The middle finger of a prosthetic hand needs a rigid core inside its soft pad. Datum: the finger's axis; x toward the fingertips, y toward the palm, hand closed.

- Drive: pressed on a 6 mm shaft at the datum, which enters from the sector's side; the pins enter from the link's side. A 4 mm crank pin at (2.9, 9.0) ties it to the gear sector and bears the thumb's link. A 4 mm pin at (8.5, 0) ties it to the index finger.
- Room across: 4.7 mm between sector and link.
- The pinch lies at about (60, 33), and the core must back it.
- Silicone is moulded on from x 14.5 outward and must not pull off.
- Space inside the glove's finger, centre and half height: (31, 1.5) 8.6; (45, 12.5) 7.1; (54, 25.5) 6.2; (58, 33) 5.5.
- Loads: a 5 kg bag in the crook. In an overload, 147 N at the tip.
- Keep it light, since it swings with every grip.
- 150 a year.

The load is mostly bending in the plane of swing, so a flat plate on edge carries it best. I mill it 4.5 mm thick from aluminium 6061-T6, which leaves 0.2 mm in the 4.7 mm gap. The curved outline follows the bent finger, with a hollow of 26 mm radius on the palm's side for a bag's handle, and ends in a 2 mm radius under the pinch.

Eight holes run along it, from 5 mm near the root to 2 mm at the tip. They save weight, and the silicone flows through them and is keyed there.

The highest stress lies at the 4 mm hole, 33 mm from the tip, where the core is 8.6 mm deep. There 147 N x 33 mm = 4.8 N m on about 49 mm³ gives 100 MPa, against a yield of some 275 MPa.

At the root, a lobe carries the crank pin. The three holes for shaft and pins are reamed, with 0.3 mm lead-ins for pressing on the link's side, at z = 0. That serves the pins, but the shaft enters from the sector's side, where a sharp edge would be shaved. The 6 mm hole therefore has a 0.3 mm lead-in on that face too, at z = 4.5.

The part in CadQuery (millimetres):

```python
"""Middle finger."""

import math
import cadquery as cq


def sind(angle):
    return math.sin(math.radians(angle))


def cosd(angle):
    return math.cos(math.radians(angle))


def polar(centre, radius, angle):
    return centre[0] + radius * cosd(angle), centre[1] + radius * sind(angle)


FINGER_BACK, FINGER_FRONT = [(0, 0, 6.5), (26, 11, 14.5), (34, 16.5, 14), (59.6, 33.2, 2)], (22, 33.2, -26)  # circles round a finger, from its pivot; its tip lies under the pinch
FINGER_HOLES = ((17.5, 1.2, 5), (25, 2, 5), (32.2, 3.8, 5), (38.7, 8, 4), (44, 13, 3), (48, 18.3, 3), (52, 23.5, 2), (56, 28.5, 2))
PIN_D = 4
SEAT_D = 6
LEAD_IN = 0.3
PRESS = 0.02
CRANK_R = 9.5
CRANK_ANGLE = 72
TIE_R = 8.5
CRANK = polar((0, 0), CRANK_R, CRANK_ANGLE)
FINGER_THICK = 4.5
CRANK_LOBE = 4.3


def lobes(circles):
    """The outline that a cord takes anticlockwise round circles (x, y, radius); a negative radius is a hollow, 0 a corner."""
    runs = []
    for (x0, y0, r0), (x1, y1, r1) in zip(circles, circles[1:] + circles[:1]):
        out = math.degrees(math.atan2(y1 - y0, x1 - x0) - math.asin((r1 - r0) / math.hypot(x1 - x0, y1 - y0))) - 90
        runs.append((polar((x0, y0), r0, out), polar((x1, y1), r1, out), out))
    outline = cq.Workplane("XY").moveTo(*runs[-1][1])
    for (x, y, r), (_, _, came), (leaves, goes_to, goes) in zip(circles, runs[-1:] + runs, runs):
        if r:
            sweep = (goes - came) % 360 - 360 * (r < 0)
            outline = outline.threePointArc(polar((x, y), r, came + sweep / 2), leaves)
        outline = outline.lineTo(*goes_to)
    return outline.close()


plan = lobes([*FINGER_BACK, FINGER_FRONT, (11.2, 10.8, -4), (*CRANK, CRANK_LOBE)])
thick = FINGER_THICK
fits = [(0, 0, SEAT_D), (TIE_R, 0, PIN_D - PRESS), (*CRANK, PIN_D)]  # x, y and diameter of the reamed holes
holes = FINGER_HOLES

piece = plan.extrude(thick)
for x, y, d in fits:
    piece = piece.faces("<Z").workplane(origin=(x, y, 0)).cskHole(d, d + 2 * LEAD_IN, 90)
# the shaft enters from the sector's side
piece = piece.faces(">Z").workplane(origin=(0, 0, thick)).cskHole(SEAT_D, SEAT_D + 2 * LEAD_IN, 90)
for x, y, d in holes:
    piece = piece.faces(">Z").workplane(origin=(x, y, thick)).hole(d)

result = piece
```
